Driven by a ferrite ring that it must carry, this impeller gives a small water pump at least 7.5 m of head at shut-off, turning at 3,440 rpm clockwise as seen from the inlet. It runs on a fixed 6.4 mm ceramic spindle between two ceramic thrust faces 51 mm apart. From the rear face, with 0.5 mm of float behind the impeller, the magnet lies from 2.5 to 36.5 mm. It is 38 mm in diameter with a 13 mm bore that has three grooves and a rear cone, and a 2 mm step round its front edge. The magnet turns in a cup 39.2 mm wide at its floor. The pump chamber is 72 mm wide, from 37.5 to 51.5 mm. Torque is 0.31 N m running and 1.1 N m in a jam. The water is fresh or salt, up to 45 °C; 4,000 a year.

Head sets the diameter. At 68 mm the tips run at 12.24 m/s, good for about 0.57 × 12.24² / 9.81 = 8.7 m.

I mould polypropylene straight through the magnet. As it cools it shrinks, pulling into the rear cone and on to the front step, and it fills the three grooves, which carry the torque. Five holes in the deck are left by the pins that hold the magnet in the mould.

Five open vanes, swept back for clockwise running, draw straight out of the mould. They are 4 mm thick at the root and 11.2 mm high, and they reach about 15 mm beyond the deck. If a stone holds one tip, the steady 1.1 N m puts 32 N on it and about 18 MPa at the deck's edge, which polypropylene should survive. A stone that stops it dead from full speed is worse: the turning magnet carries about 2 J, and a vane takes only about 0.02 J before it yields, so it can bend or snap. The pump's inlet therefore needs a strainer with holes no wider than 0.8 mm. That is the vanes' tightest gap, at the chamber's front wall: with the impeller floated fully forward they end at 50.7 mm, and the chamber at 51.5 mm.

The bore is reamed to 6.5 mm. Two flutes along it and a 0.8 mm groove in each end face let water through to cool the bearing. The length is 50 mm, leaving 1 mm of float.

The model, in CadQuery:

```python
"""Impeller. z = 0 is its own rear end, 0.5 mm in front of the rear thrust face; z points toward the inlet."""

import math

import cadquery as cq

BRACKET_AT, BRACKET_L = -12, 67  # the motor's bracket; each ..._AT is a station along the pump's axis, toward the inlet
HOUSING_AT = BRACKET_AT + BRACKET_L
HOUSING_L = 25
CUP_DEPTH = 37
COVER_AT = HOUSING_AT + HOUSING_L
SPIDER_DEPTH = 6
SPINDLE_BORE = 6.5
WASHER_T = 2.5
END_FLOAT = 1
REAR_WASHER_AT = HOUSING_AT - CUP_DEPTH
FRONT_WASHER_AT = COVER_AT - SPIDER_DEPTH - WASHER_T
IMPELLER_AT = REAR_WASHER_AT + WASHER_T + END_FLOAT / 2
IMPELLER_L = FRONT_WASHER_AT - END_FLOAT / 2 - IMPELLER_AT
IMPELLER_D, HUB_D, VANES, VANE_T, VANE_R, VANE_SWEEP = 68, 13, 5, 4, 28, 35
FLUTE_SPAN, FLUTE_W, FACE_GROOVE = 8.8, 1.8, 0.8  # water's way through the bearing
DRIVEN_D, DRIVEN_L, DRIVEN_STEP, DRIVEN_CONE, CHEEK, DECK_T = 38, 34, 2, 1.5, 2, 2.5
DECK = CHEEK + DRIVEN_L + DECK_T
HOLD_PIN_D, HOLD_PIN_R, HOLD_PIN_ANGLE = 5, 13, 13  # the mould's pins on the magnet's front face


def turned(*corners):
    """A solid of revolution through corners (r, z)."""
    return cq.Workplane("XZ").polyline(corners).close().revolve(360, (0, 0, 0), (0, 1, 0))


def make_driven_magnet():
    """Eight poles on the outside; three grooves key it to the hub, which shrinks on to its step and into its cone"""
    bore, outer, step = HUB_D / 2, DRIVEN_D / 2, DRIVEN_L - DRIVEN_STEP
    neck, fillet = outer - DRIVEN_STEP, 0.5
    sag = fillet * (1 - math.sqrt(0.5))
    magnet = (
        cq.Workplane("XZ")
        .moveTo(bore, DRIVEN_CONE)
        .lineTo(bore + DRIVEN_CONE, 0)
        .lineTo(outer, 0)
        .lineTo(outer, step)
        .lineTo(neck + fillet, step)
        .threePointArc((neck + sag, step + sag), (neck, step + fillet))
        .lineTo(neck, DRIVEN_L)
        .lineTo(bore, DRIVEN_L)
        .close()
        .revolve(360, (0, 0, 0), (0, 1, 0))
    )
    grooves = cq.Workplane("XY").polarArray(bore - 0.2, 0, 360, 3).circle(1.5).extrude(DRIVEN_L)
    return magnet.cut(grooves)


def make_blade():
    """One vane: a slot along an arc from the hub to the tip, drafted upwards"""
    sweep = math.radians(-VANE_SWEEP)
    x0, y0 = (HUB_D / 2 - 1) * math.cos(sweep), (HUB_D / 2 - 1) * math.sin(sweep)
    x1, y1 = IMPELLER_D / 2 - VANE_T / 2, 0
    chord = math.hypot(x1 - x0, y1 - y0)
    rise = math.sqrt(VANE_R**2 - (chord / 2) ** 2) / chord
    cx = (x0 + x1) / 2 - (y1 - y0) * rise
    cy = (y0 + y1) / 2 + (x1 - x0) * rise
    start, end = math.atan2(y0 - cy, x0 - cx), math.atan2(y1 - cy, x1 - cx)
    half = VANE_T / 2

    def at(radius, angle, ahead=0):
        """A point on the vane's arc, or ahead of it along the tangent"""
        c, s = math.cos(angle), math.sin(angle)
        return (cx + radius * c - ahead * s, cy + radius * s + ahead * c)

    return (
        cq.Workplane("XY", origin=(0, 0, DECK))
        .moveTo(*at(VANE_R + half, start))
        .threePointArc(at(VANE_R + half, (start + end) / 2), at(VANE_R + half, end))
        .threePointArc(at(VANE_R, end, half), at(VANE_R - half, end))
        .threePointArc(at(VANE_R - half, (start + end) / 2), at(VANE_R - half, start))
        .threePointArc(at(VANE_R, start, -half), at(VANE_R + half, start))
        .close()
        .extrude(IMPELLER_L - DECK - 0.3, taper=1)
    )


def impeller_moulding():
    """Open vanes, swept back for clockwise running; two flutes and a groove in each thrust face flush the bearing"""
    skirt, bore, middle = DECK - DECK_T - DRIVEN_STEP, SPINDLE_BORE / 2, IMPELLER_L / 2

    cores = (
        cq.Workplane("XY")
        .slot2D(FLUTE_SPAN, FLUTE_W, 90)
        .extrude(middle, taper=0.6)
        .union(turned((0, 0), (bore + 0.3, 0), (bore - 0.2, 2.5), (bore - 0.45, middle), (0, middle)))
        .union(cq.Workplane("XY").box(FLUTE_W + 0.2, DRIVEN_D / 2 + 2, FACE_GROOVE, centered=(True, True, False)))
    )
    cores = cores.union(cores.mirror("XY", (0, 0, middle)))

    impeller = turned((0, 0), (9.9, 0), (10, CHEEK), (10, skirt), (DRIVEN_D / 2, skirt), (DRIVEN_D / 2 + 0.05, DECK),
                      (HUB_D / 2 + 0.2, DECK), (HUB_D / 2, IMPELLER_L), (0, IMPELLER_L))
    pins = (
        cq.Workplane("XY", origin=(0, 0, DECK - DECK_T))
        .polarArray(HOLD_PIN_R, HOLD_PIN_ANGLE, 360, VANES)
        .circle(HOLD_PIN_D / 2)
        .extrude(DECK_T)
    )
    impeller = impeller.cut(pins)
    blade = make_blade()
    for i in range(VANES):
        impeller = impeller.union(blade.rotate((0, 0, 0), (0, 0, 1), i * 360 / VANES))
    return impeller.cut(make_driven_magnet().translate((0, 0, CHEEK))).cut(cores)


spindle = cq.Workplane("XY").circle(SPINDLE_BORE / 2).extrude(IMPELLER_L)

result = impeller_moulding().cut(spindle)
```
